The last turning piece of a handling robot carries whatever tool the customer bolts on, so its front must follow ISO 9409-1-160-6-M10: 200 mm across, a 100 H7 pilot, six M10 threads on a 160 mm circle and a 10 H7 pin hole on that circle. Behind it, 25 mm from the tool face, is a reducer's output, 140 mm across with twelve M8 threads, 18 mm deep, on a 124 mm circle; a fixed case lies 10 mm behind that output's face. Torque peaks at 1.9 kN m about the axis, an 8 mm pin gauge must find the flange's zero at its rim, 12 mm behind the tool face, and 300 are needed a year.

The standard fixes the front and the reducer the back, so the work is in fitting both bolt circles into 25 mm. The M8 screws go in from the front. Their heads sink 11 mm deep in 14 mm holes, which leaves 14 mm under them and lets 30 mm screws reach 16 mm into the output. At about 28 kN each, which takes class 12.9, twelve hold 12 × 28 × 0.15 × 62 mm = 3.1 kN m by friction, above the 1.9.

At the back a 3 mm rim fits round the 140 mm output and centres the flange, still 7 mm clear of the fixed case. It also gives the M10 threads 28 mm of length. The pilot is 8 mm deep, with a 60 mm hole behind it.

C45 suits threads that customers use again and again. The piece is turned, then drilled, reamed and tapped. The gauge's hole enters the rim opposite the pin hole.

CAD program (build123d, mm):

```python
"""Tool flange."""

import math
from dataclasses import dataclass
from build123d import *

HAND_L = 215
PITCH = {3: 0.5, 4: 0.7, 5: 0.8, 6: 1, 8: 1.25, 10: 1.5, 12: 1.75, 16: 2, 20: 2.5, 24: 3}
CLEAR = {3: 3.4, 4: 4.5, 5: 5.5, 6: 6.6, 8: 9, 10: 11, 12: 13.5, 16: 17.5, 20: 22, 24: 26}
PLAY = 0.04  # comes off a spigot that slips into its bore
CENTRE = ((0, 0),)
WAYS = {"+X": (1, 0, 0), "-X": (-1, 0, 0), "+Y": (0, 1, 0), "-Y": (0, -1, 0), "+Z": (0, 0, 1), "-Z": (0, 0, -1)}


def face(way, x=0, y=0, z=0):
    """A working face through a point. Its first axis is X, or Y where it looks along X."""
    return Plane((x, y, z), WAYS["+Y" if "X" in way else "+X"], WAYS[way]).location


def polar(r, angle, x=0, y=0):
    return x + r * math.cos(math.radians(angle)), y + r * math.sin(math.radians(angle))


def spread(at, points, z=0):
    return [at * Pos(x, y, z) for x, y in points]


def up(z):
    return Pos(0, 0, z)


@dataclass(frozen=True)
class Bolts:
    """A bolt circle; skip leaves out every skip-th hole."""
    d: float
    count: int
    m: int
    length: int = 0
    start: float = None
    skip: int = 0

    @property
    def points(self):
        first = 180 / self.count if self.start is None else self.start
        return [polar(self.d / 2, first + 360 * k / self.count) for k in range(self.count) if not self.skip or k % self.skip]


@dataclass
class Turned:
    """A round piece from z = start: steps of (diameter, up to z) outside and inside, with its edges broken; a cone has two diameters.
    Grooves (outside) and recesses (inside) are (diameter, from, to); threads are (male, diameter, pitch, from, to)."""
    start: float
    outside: list
    inside: list = ()
    edge: float = 0.5
    grooves: list = ()
    recesses: list = ()
    threads: list = ()
    end_hole: object = None

    @property
    def end(self):
        return self.outside[-1][1]

    def outline(self):
        """Its half section as (diameter, z)."""
        ends = lambda size: size if isinstance(size, tuple) else (size, size)
        line = lambda steps: [*dict.fromkeys((d / 2, z) for (size, end), begin in zip(steps, [self.start, *(z for _, z in steps)]) for d, z in zip(ends(size), (begin, end)))]
        points = [Vector(p) for p in line(self.outside) + line(self.inside or [(0, self.end)])[::-1]]
        section = []
        for a, b, c in zip(points[-1:] + points, points, points[1:] + points[:1]):
            size = min(self.edge, (a - b).length / 2, (c - b).length / 2)
            broken = b.X and size > 0.1 and (b - a).cross(c - b).Z > 0 and not (b - a).dot(c - b)
            section += [b + (a - b).normalized() * size, b + (c - b).normalized() * size] if broken else [b]
        return [(2 * p.X, p.Y) for p in section]

    def build(self):
        turn(self.outline())
        for d, z0, z1 in self.grooves:
            rod(2 * d, z0, z1, bore=d, mode=Mode.SUBTRACT)
        for d, z0, z1 in self.recesses:
            rod(d, z0, z1, mode=Mode.SUBTRACT)
        if self.end_hole:
            cut(up(self.end), self.end_hole)

    def listed(self):
        return [{"male": male, "d": d, "pitch": pitch, "from": [0, 0, z0], "to": [0, 0, z1]} for male, d, pitch, z0, z1 in self.threads]


def turn(outline, at=Location(), mode=Mode.ADD):
    """Revolves a half section of (diameter, z) about the normal of a face."""
    with BuildSketch(Plane.XZ, mode=Mode.PRIVATE) as section:
        Polygon(*[(d / 2, z) for d, z in outline], align=None)
    solid = revolve(section.sketch, Axis.Z, mode=Mode.PRIVATE)
    solids = Compound([place * solid for place in (at if isinstance(at, list) else [at])])
    return solids if mode == Mode.PRIVATE else add(solids.solids(), mode=mode)


def rod(d, z0, z1, at=Location(), mode=Mode.ADD, bore=0):
    return turn([(bore, z0), (d, z0), (d, z1), (bore, z1)], at, mode)


def outline(points, radius=0, at=Location()):
    with BuildSketch(Plane(at), mode=Mode.PRIVATE) as sketch:
        Polygon(*points, align=None)
        if radius:
            fillet(sketch.vertices(), radius)
    shape = sketch.sketch.face()
    return shape if shape.normal_at().dot(Plane(at).z_dir) > 0 else -shape


def box(x0, x1, y0, y1):
    return [(x0, y0), (x1, y0), (x1, y1), (x0, y1)]


@dataclass
class Bore:
    """A round pocket from z down. over: metal above z; cored: its size as cast; fit: a seat, with a lead-in (so much wider, so long)."""
    d: float
    depth: float
    points: list = CENTRE
    z: float = 0
    over: float = 0
    cored: float = 0
    fit: bool = False
    lead: tuple = (1, 0.5)

    def room(self, at):
        mouth = [(self.d, -self.lead[1]), (self.d + self.lead[0], 0)] if self.fit else [(self.d, self.over)]
        return turn([(0, -self.depth), (self.d, -self.depth), *mouth, (0, self.over)], spread(at, self.points, self.z), Mode.PRIVATE)


@dataclass
class Drilled:
    """Holes that end in the drill's point; a blind one is drilled in a jig, with a point of 118 degrees."""
    d: float
    depth: float
    points: list = CENTRE
    z: float = 0
    ream: bool = False
    blind: bool = False

    def room(self, at):
        return turn([(0, -self.depth - (0.3 if self.blind else 0.18) * self.d), (self.d, -self.depth), (self.d, 0), (0, 0)], spread(at, self.points, self.z), Mode.PRIVATE)


@dataclass
class Tapped:
    """Tapped holes; a blind one is drilled three pitches deeper."""
    m: float
    depth: float
    points: list = CENTRE
    z: float = 0
    through: bool = False
    pitch: float = 0

    def __post_init__(self):
        self.pitch = self.pitch or PITCH[self.m]
        self.core = round(self.m - self.pitch + 0.001, 1)
        self.drilled = self.depth + 3 * self.pitch
        self.point = 0.18 * self.core * (self.core <= 25)

    def room(self, at):
        rest = [(0, -self.depth)] if self.through else [(0, -self.drilled - self.point), (self.core, -self.drilled), (self.core, -self.depth)]
        return turn([*rest, (self.m, -self.depth), (self.m, 0), (0, 0)], spread(at, self.points, self.z), Mode.PRIVATE)

    def listed(self, at=Location()):
        return [{"male": False, "d": self.m, "pitch": self.pitch, "from": [*p.position], "to": [*(p * up(-self.depth)).position]} for p in spread(at, self.points, self.z)]


ZERO_HOLE = Drilled(8, 14, ream=True, blind=True)


def cut(at, *features):
    add([solid for feature in features for solid in feature.room(at).solids()], mode=Mode.SUBTRACT)


def machine(sides):
    """Cuts the features of each face: {name: (face, features)}."""
    for at, features in sides.values():
        cut(at, *features)


KEYS = {6: (6, 3.5, 2.8, 18), 8: (7, 4, 3.3, 18), 10: (8, 5, 3.3, 36)}  # DIN 6885, by width: height, depth in shaft and hub, length


def keyway(d, w, z0, z1):
    """In a hub; it is wider than the key by the play of a D10 slot."""
    half = (w + PLAY) / 2
    extrude(outline(box(0, d / 2 + KEYS[w][2], -half, half), 0, up(z0)), z1 - z0, mode=Mode.SUBTRACT)


@dataclass(frozen=True)
class Reducer:
    """The case's flange seats on z = 0; the carrier's output face lies at z = face and its back at z = -back."""
    flange_d: int
    flange_t: int
    spigot_d: int
    spigot_l: int
    body_d: int
    body_l: int
    carrier_d: int
    face: int
    back: int
    case: Bolts
    carrier: Bolts


FLANGE_GEAR = Reducer(186, 18, 146, 12, 150, 46, 140, 56, 12, Bolts(168, 12, 8, 35), Bolts(124, 12, 8, 30))
NOSE_X = 134
TOOL_D, TOOL_PILOT, TOOL_BOLTS, TOOL_PIN, TOOL_T = 200, 100, Bolts(160, 6, 10, 35), [(80, 0)], HAND_L - NOSE_X - FLANGE_GEAR.face
TOOL_FLANGE = Turned(-TOOL_T - 3, [(TOOL_D, 0)], [(FLANGE_GEAR.carrier_d, -TOOL_T), (60, -8), (TOOL_PILOT, 0)], 1)
TOOL_FLANGE_SIDES = {"tool face": (Location(), [Bore(14, 11, FLANGE_GEAR.carrier.points), Drilled(CLEAR[8], TOOL_T - 11, FLANGE_GEAR.carrier.points, -11),
                                                Tapped(10, TOOL_T + 3, TOOL_BOLTS.points, through=True), Drilled(10, 14, TOOL_PIN, ream=True)])}
TOOL_FLANGE_JIG = {"zero hole": (face("-X", -TOOL_D / 2, 0, -12), [ZERO_HOLE])}


def points(body, frame, *places):
    return [(body, (frame * Pos(*place)).position) for place in places]


shape = TOOL_FLANGE
sides = TOOL_FLANGE_SIDES | TOOL_FLANGE_JIG
teeth = ()
key = None

with BuildPart() as piece:
    shape.build()
    for row in teeth:
        row.cut()
    if key:
        keyway(*key)
    machine(sides)

result = piece.part
```
